Water jets must not get past the joint between a motor's encoder cover and its rear end, where the metal may reach 115 °C. Hard stops hold the two faces 1.2 mm apart. The face is a ring, 81 mm inside and about 90 mm outside, with four ears that follow the rounded corners of a 76 mm square. Four stops of 7.5 mm, each with a screw through it, stand on a 79 mm circle at 0, 90, 180 and 270°, on bosses of 12.5 mm; four pegs of 6.9 mm stand in the ears at ±33 mm. One seal is needed for each motor, 3,000 a year.

A flat gasket suits a face with bosses and ears, where an O-ring groove would have to wind round every screw. It is cut from 1.5 mm FKM sheet in one stroke of a steel-rule die; FKM stands the 115 °C. Between faces 1.2 mm apart it is squeezed by 0.3 mm, a fifth, however hard the screws are tightened.

The holes are 7.8 mm round the stops and 7.1 mm round the pegs, so the rubber isn't pinched and the pegs hold it in place during assembly. The outline follows the bosses inward, which leaves 2.3 mm of rubber between each stop and the encoder's room. The ring's inner edge is 80 mm across and stands 0.5 mm into the room, so it covers the face's inner rim between the bosses.

The model, in build123d:

```python
"""Cover gasket."""

from math import cos, hypot, radians, sin
from build123d import *

BARREL_D, EAR_AT, EAR_R = 91, 33, 5.6
REAR_ROOM_D = 81
TIE_SINK_D = 7.5
COVER_PCD = 79
COVER_BOSS_D = 12.5
COVER_STOP_D = 7.5
GASKET_T = 1.5


def polar(radius, angle):
    return radius * cos(radians(angle)), radius * sin(radians(angle))


def bolt_circle(diameter, count, start=0):
    return [polar(diameter / 2, start + k * 360 / count) for k in range(count)]


def corners(x, y):
    return [(x, y), (-x, y), (-x, -y), (x, -y)]


TIES = corners(EAR_AT, EAR_AT)
COVER_SCREWS = bolt_circle(COVER_PCD, 4)


def barrel_section():
    """The round rear end with its four ears."""
    with BuildSketch() as section:
        Circle(BARREL_D / 2)
        RectangleRounded(2 * (EAR_AT + EAR_R), 2 * (EAR_AT + EAR_R), EAR_R)
        fillet([v for v in section.vertices() if abs(hypot(v.X, v.Y) - BARREL_D / 2) < 0.01 and abs(v.Y) > 1], 2)
    return section.sketch


def gasket_outline():
    with BuildSketch() as outline:
        add(barrel_section())
        offset(amount=-0.5)
        with BuildSketch(mode=Mode.SUBTRACT):
            Circle(REAR_ROOM_D / 2 - 0.5)
            with Locations(COVER_SCREWS):
                Circle(COVER_BOSS_D / 2, mode=Mode.SUBTRACT)
        with Locations(COVER_SCREWS):
            Circle(COVER_STOP_D / 2 + 0.15, mode=Mode.SUBTRACT)
        with Locations(TIES):
            Circle(TIE_SINK_D / 2 - 0.2, mode=Mode.SUBTRACT)
    return outline.sketch


with BuildPart() as gasket:
    extrude(gasket_outline(), GASKET_T)

result = gasket.part
```
